All lines enter a robot through the rear of its base, where a removable wall must carry the fittings and keep out spray. From the middle (x) and the floor (z), the mouth spans x ±80, z 28 to 168, in a face of x ±98, z 8 to 188, with M5 threads at x ±89, z 18, 72, 126, 179 and x ±30, z 18, 179. It carries a power connector (35 x 112 opening at 1, 110; four M4 on 32 x 130), G1/2 air unions with back nuts at -56, 45 and -56, 78, an M20 x 1.5 socket at -56, 110, a battery drawer (47 x 18 opening at -56, 148; two M4 at ±15 in z), and, round 56, 98, buttons in an 18 x 98 field, six M3 board spacers (x ±17, z -26, 8, 42), a cover's six M3 screws (x ±18, z 0, ±57) and, at -29, 94, an M5 earth screw. Yearly need: 500.

Everything here is a flat pattern of openings, so the part is a 6 mm sheet of 6061, laser-cut with its three windows and twelve clearance holes. The threads are then drilled and tapped in a jig, and the plate is painted, with the threads plugged and a 12 mm circle round the earth thread masked on the inner face: the earth lug must sit on bare metal.

The thickness comes from the threads. Six millimetres give an M4 screw seven or eight turns, so the connector and drawer need no nuts inside the box. G1/2 gets only about three turns, which is why the unions also have back nuts.

The outline is 192 × 175 mm with 6 mm corners. It overlaps the mouth by 16 mm at the sides, 17 below and 18 above, enough for a flat gasket with the screws inside its width. The threads run right through the wall, so the connector's, drawer's and cover's screws go in with locking compound, which seals them. The earth screw goes in dry and nothing covers its hole outside, so spray would creep in along its thread at -29, 94. An M5 x 6 screw through a 0.8 mm lug ends 0.8 mm short of the outer face. Once it is tight, that end of the hole is filled flush with neutral-cure silicone, and filled afresh whenever the screw has been loosened. The fittings can be mounted on the plate at the bench, and the whole wall comes off with twelve screws.

The model, in CadQuery:

```python
"""Connector plate.

x runs from the middle, to the left as seen from outside; y is the height above the floor, the brief's z. The outer face lies on z = 0, the inner one on z = 6.
"""

import cadquery as cq

CLEARANCE = {3: 3.4, 4: 4.5, 5: 5.5, 6: 6.6, 8: 9, 10: 11, 16: 18}
HALF_INCH = (20.955, 1.814)  # air fittings: G1/2 in the wall, Rc1/2 for the supply


def shifted(points, by):
    return [(u + by[0], v + by[1]) for u, v in points]


def grid(us, vs):
    return [(u, v) for u in us for v in vs]


PLATE_SCREWS = [*grid((-89, 89), (18, 72, 126, 179)), *grid((-30, 30), (18, 179))]
PLATE_EARTH = (-29, 94)  # the outer end of this hole is filled with sealant once its screw is tight
PLATE, PLATE_OUTLINE = 6, (-96, 96, 11, 186, 6)  # connector plate
SOCKET_AT, SOCKET_WINDOW, SOCKET_SPAN = (1, 110), (35, 112), (32, 130)  # heavy connector of size 24B
SOCKET_HOLES = grid(*((-span / 2, span / 2) for span in SOCKET_SPAN))
SOCKET_SCREWS = shifted(SOCKET_HOLES, SOCKET_AT)
M20_FINE = (20, 1.5)
BASE_UNIONS, BASE_SIGNAL = ((-56, 45), (-56, 78)), (-56, 110)
BATTERY_AT = (-56, 148)
BATTERY_WINDOW = (47, 18)
BATTERY_HOLES = grid((0,), (-15, 15))
BATTERY_SCREWS = shifted(BATTERY_HOLES, BATTERY_AT)
BOARD_AT = (56, 98)
BOARD_SPACERS = grid((-17, 17), (-26, 8, 42))
BUTTON_WINDOW = (18, 98)
BRAKE_COVER_SCREWS = grid((-18, 18), (-57, 0, 57))


def centred(size, radius, centre):
    """A block as thick as the plate, with rounded corners."""
    return cq.Workplane("XY").moveTo(*centre).rect(*size).extrude(PLATE).edges("|Z").fillet(radius)


u0, u1, v0, v1, corner = PLATE_OUTLINE

result = (
    centred((u1 - u0, v1 - v0), corner, ((u0 + u1) / 2, (v0 + v1) / 2))
    .cut(centred(SOCKET_WINDOW, 3, SOCKET_AT))
    .cut(centred(BUTTON_WINDOW, 5, BOARD_AT))
    .cut(centred(BATTERY_WINDOW, 3, BATTERY_AT))
    .faces(">Z")
    .workplane(origin=(0, 0, PLATE))
    .pushPoints(PLATE_SCREWS)
    .hole(CLEARANCE[5])
    # socket and battery screws
    .pushPoints(SOCKET_SCREWS + BATTERY_SCREWS)
    .hole(4)
    # cover screws and board spacers
    .pushPoints(shifted(BRAKE_COVER_SCREWS + BOARD_SPACERS, BOARD_AT))
    .hole(3)
    # earth screw
    .pushPoints([PLATE_EARTH])
    .hole(5)
    # air unions
    .pushPoints(BASE_UNIONS)
    .hole(HALF_INCH[0])
    # signal socket
    .pushPoints([BASE_SIGNAL])
    .hole(M20_FINE[0])
)
```
